Eighty of these blades a year serve the lower rotor of a small coaxial helicopter. The rotor has two blades, turns clockwise seen from above at 2,100 rpm in hover and 2,700 at most, and works in the wake of another rotor 196 mm above; each blade lifts about 4 N in hover. The datum is the blade's M3 bolt, 28 mm from the rotor's axis. The bolt runs in a bronze bush, 4.5 mm outside and 4 mm long, and squeezes the root between a 14 mm wide lug and a strap. The blade folds about the bolt, and the head's shoulder stands 8 mm inboard of it. Leg struts pass 284 mm from the rotor's axis at blade height and lean inward by 25 degrees as they rise, while the rotor tilts by up to 11 degrees. Flutter must not occur at any speed the motor can reach.

Flutter calls for a stiff blade with its mass well forward. Glass-filled PA6 is over three times as stiff as sintered nylon, and 80 a year of one shape can carry a mould. A 1.6 x 150 mm tungsten rod is moulded into the thick nose, and the tail is thin. Five pairs of mould pins hold the rod and leave small holes, which are filled with epoxy.

The tip reaches 222 mm from the bolt, so it clears the struts at full tilt. The chord grows to 42 mm. Pitch falls from 20.5 degrees inboard to 12 at the tip.

The root is 14 x 5 mm and solid, because the bolt squeezes it. With the rod the blade weighs about 26.5 g and pulls 297 N at 2,700 rpm, which is 6.3 MPa on the 47.5 mm² beside the bush. The rounded butt stays within 7 mm of the bolt and so clears the shoulder; a flat on it takes the gate.

The part in CadQuery (millimetres):

```python
"""Lower blade."""

import math
import cadquery as cq

BLADE_BUSH = (4.5, 3, 4)
BOLT_R = 28
ROOT_W = 14
ROOT_T = 5
BUTT_L = ROOT_W / 2 - 0.3  # bolt to the flat on a blade's butt, where a wide gate packs the solid root
ROTOR_R = 250  # the lower tips clear the legs at full teeter
BLADE_ROWS = [(11, ROOT_W, ROOT_T, 0, 0.5, 1), (22, 17, 4.9, 6, 0.46, 0.65), (38, 28, 4.4, 15.5, 0.37, 0.2), (58, 38, 3.9, 18.5, 0.32, 0),
              (85, 42, 3.7, 17, 0.3, 0), (120, 42, 3.5, 14.5, 0.3, 0), (150, 42, 3.4, 13, 0.3, 0), (180, 41, 3.4, 11.5, 0.3, 0),
              (206, 38, 3.4, 10.5, 0.3, 0), (ROTOR_R - BOLT_R, 30, 2.4, 10, 0.26, 0)]
BLADE_FORM, BLADE_LAND = [(0, 0), (0.03, 0.66), (0.08, 0.94), (0.16, 0.99), (0.3, 0.66), (0.45, 0.27), (0.6, 0.11), (0.8, 0.05), (1, 0)], 0.7
WEIGHT_D, WEIGHT_L, WEIGHT_SHARE, WEIGHT_ROWS = 1.6, 150, 0.09, (BLADE_ROWS[3], BLADE_ROWS[-2])  # at this share of the chord in these two rows
WEIGHT_PINS, WEIGHT_PIN_D, WEIGHT_PIN_PITCH = 5, 1.2, 35  # pairs of the mould's pins hold it, the first at its inner end; epoxy fills their holes flush
LOWER_PITCH = 2  # more pitch in the upper rotor's wake, so that the torques balance: 16 N at 2100 rpm, 26 N at 2700
LOWER_BLADE = (-1, LOWER_PITCH)
CAMBER = 0.03
Z = cq.Vector(0, 0, 1)


def mean_line(row, s, hand, more_pitch):
    """The middle of a rotor blade's thickness, at this share of a row's chord. The leading edge is toward +y, or toward -y for the other hand."""
    x, chord, _, pitch, ahead, square = row
    y, z = chord * (ahead - s), 4 * CAMBER * chord * (1 - square) * (s * (1 - s) - 0.15)
    a = math.radians(pitch + more_pitch * (1 - square))
    return cq.Vector(x, hand * (y * math.cos(a) - z * math.sin(a)), y * math.sin(a) + z * math.cos(a))


def blade_section(row, *kind):
    """Its thickness stands along the mould's pull, and the mould parts on the lands at nose and tail."""
    _, _, thickness, _, _, square = row
    halves = [(s, (BLADE_LAND + (thickness - BLADE_LAND) * (square + (1 - square) * full)) / 2) for s, full in BLADE_FORM]
    back, belly = ([mean_line(row, s, *kind) + Z * (side * half) for s, half in halves] for side in (1, -1))
    steps = [math.sqrt(s) for s, _ in BLADE_FORM]
    return cq.Wire.assembleEdges([
        cq.Edge.makeSpline(back, parameters=steps),
        cq.Edge.makeLine(back[-1], belly[-1]),
        cq.Edge.makeSpline(belly[::-1], parameters=[1 - step for step in steps[::-1]]),
        cq.Edge.makeLine(belly[0], back[0]),
    ])


def weight_place(*kind):
    """The nose weight's inner end, with z along the rod."""
    inner, outer = (mean_line(row, WEIGHT_SHARE, *kind) for row in WEIGHT_ROWS)
    return cq.Plane(origin=inner, normal=outer - inner)


def blade(*kind):
    """Blades are weighed and paired, and each pair is tracked on a stand and trimmed with tape until it lies level on its teeter screws."""
    rod = weight_place(*kind)
    root = (
        cq.Workplane("XY")
        .moveTo(0, -ROOT_W / 2)
        .lineTo(BLADE_ROWS[0][0], -ROOT_W / 2)
        .lineTo(BLADE_ROWS[0][0], ROOT_W / 2)
        .lineTo(0, ROOT_W / 2)
        .threePointArc((-ROOT_W / 2, 0), (0, -ROOT_W / 2))
        .close()
        .extrude(ROOT_T / 2, both=True)
        .cut(cq.Workplane("XY").box(ROOT_W, 2 * ROOT_W, 2 * ROOT_T).translate((-BUTT_L - ROOT_W / 2, 0, 0)))
        .faces(">Z").workplane(origin=(0, 0, 0))
        .hole(BLADE_BUSH[0])
    )
    foil = cq.Solid.makeLoft([blade_section(row, *kind) for row in BLADE_ROWS])
    weight = cq.Workplane(rod).circle(WEIGHT_D / 2).extrude(WEIGHT_L)
    pins = [rod.origin + rod.zDir * (k * WEIGHT_PIN_PITCH) for k in range(WEIGHT_PINS)]
    pin_holes = (
        cq.Workplane("XY")
        .pushPoints([(p.x, p.y) for p in pins])
        .circle(WEIGHT_PIN_D / 2)
        .extrude(2 * ROOT_W, both=True)
    )
    return root.union(cq.Workplane(obj=foil)).cut(weight).cut(pin_holes)


result = blade(*LOWER_BLADE)
```
